A vehicle's handle stands on two steel arches that lean toward each other. Seen from the side, each pair of legs forms a narrow vee that closes upward. This piece ties the two legs of a pair together just below the point where they meet.

- The legs are flat steel, 4 mm thick and 38 mm wide, and lie in one plane.
- One leans 14.5° from the vertical, the other 21° the opposite way.
- Their facing edges meet 273 mm above the ground.
- Pushing the handle loads one leg up and the other down, with up to 0.85 kN each.
- Motor cables pass between the legs' planes, so nothing may stand out inward.
- Painted with the frame, for dry use.
- Four per vehicle, one vehicle a year.

The legs bend less if they cannot slide past each other, so the vee is closed with a plate in their own plane. It is 4 mm S355, the same thickness and steel as the legs: both faces finish flush, nothing reaches the cables, and the three parts weld alike.

The slanted edges follow the legs. I stop the plate at 255 mm, where the vee is still 11.8 mm wide, and not at its point, where a sliver would burn away in welding. The lower edge is at 234 mm, where the gap is 25.3 mm.

That height of 21 mm gives 21 × 4 = 84 mm² in shear. Even if the whole 0.85 kN crosses here, the stress is 10 MPa. The outline is four straight cuts by laser, with no holes.

The part in CadQuery (millimetres):

```python
"""Arch web."""

from math import copysign, cos, radians, tan
import cadquery as cq

ARCH_W, ARCH_T, TALL_LEAN, TALL_TOP, LOW_LEAN, LOW_TOP = 38, 4, 14.5, 387, -21, 301
WEB_Z = (234, 255)
POST_Y = 6


def arch_web_outline():
    """It fills the vee between the legs; heights are above its lower edge."""
    edge = lambda lean, top, z: (POST_Y - (top - z) * tan(radians(lean)) + copysign(ARCH_W / 2, lean) / cos(radians(lean)), z - WEB_Z[0])
    points = [edge(LOW_LEAN, LOW_TOP, z) for z in WEB_Z] + [edge(TALL_LEAN, TALL_TOP, z) for z in WEB_Z[::-1]]
    return cq.Workplane("XY").polyline(points).close()


result = arch_web_outline().extrude(ARCH_T)
```
